A small lamp on the carriage of an aquarium cleaner shows that it's working, and blinks when the battery is low. It needs a cover that spreads the light and keeps drops off.
- It goes on the flat front face of a beam 8 mm high. Directly below is another beam, and the joint between the two must still open.
- The lamp stands out of that face, 4 mm above the beam's lower edge. It is 3 mm thick with a 3.8 mm flange 1 mm high, and reaches 5.2 mm forwards.
- The aquarium's glass is 10.8 mm in front of the face.
- Gears turn 11 mm to either side of the lamp. A third turns above the beam, from 4 mm over its top, and its teeth pass 1.4 mm behind the plane of the front face.
- One piece. It should be seen from the front and, through the glass, slantwise from above. An opaque lid 20.5 mm over the beam's top hides it from straight above.

Undyed PA12 lets light through and scatters it, so a single print from nylon powder is both cover and diffuser. No clear lens or separate frosting is needed.

The dome is 12.5 mm across and 7.5 mm deep, which leaves 3.3 mm to the glass and nearly 5 mm to the gears at its sides. The third gear passes 1.4 mm behind its back, so no glue may stand out there above the beam. Its back is flat, to be glued on the beam. Centred on the lamp it would hang over the joint below, so the lamp's pocket is 2.5 mm below the dome's middle. The lower edge then stays 0.25 mm above the joint. Squeezed-out glue could still bridge so small a gap, so the dome is glued on before the beams are joined, and what runs out is wiped off.

The pocket has two steps, 4 mm wide for the flange and 3.2 mm wide and 5.5 mm deep for the lamp. About 0.8 mm of nylon is left in front at the thinnest place. A round stub of 6.5 mm rises from the top, to 9 mm above the dome's middle, and can be seen slantwise from above.

CAD program (OpenSCAD, mm):

```openscad
// Lamp dome. The origin is the middle of its flat back, 2.5 mm above the lamp's axis; z points forwards to the glass, and y up.

$fn = 96;

GRID = 8;  // height of a beam
LINK_Z = 205.5;  // underside of the lowest of three stacked beams, above the aquarium's underside; the lamp is on the top one
BEAM_Z = LINK_Z + GRID;
TOP_Z = BEAM_Z + GRID;
LAMP_Z = TOP_Z + GRID / 2;
LAMP_HOLE = 3.2;
DOME_D = 12.5;
DOME_T = 7.5;
DOME_Z = 228;
TURRET_D = 6.5;
TURRET_TOP = 237;

rise = DOME_Z - LAMP_Z;
eps = 0.01;

// straight side with an elliptical crown
module dome() {
    side = DOME_T - DOME_D / 3;
    crown = [for (a = [0 : 3 : 90]) [DOME_D / 2 * cos(a), side + DOME_D / 3 * sin(a)]];
    rotate_extrude()
        polygon(concat([[0, 0], [DOME_D / 2, 0]], crown));
}

// upright cylinder with a rounded top edge
module turret() {
    height = TURRET_TOP - DOME_Z;
    r = TURRET_D / 3;
    edge = [for (a = [0 : 3 : 90]) [TURRET_D / 2 - r + r * cos(a), height - r + r * sin(a)]];
    rotate_extrude()
        polygon(concat([[0, 0], [TURRET_D / 2, 0]], edge, [[0, height]]));
}

// blind hole from the flat back
module hole(r, depth) {
    translate([0, 0, -eps])
        cylinder(r = r, h = depth + eps);
}

difference() {
    union() {
        dome();
        translate([0, 0, DOME_T / 2])
            rotate([-90, 0, 0])
                turret();
    }
    translate([0, -rise, 0]) {
        hole(2, 1.2);
        hole(LAMP_HOLE / 2, 5.5);
    }
}
```
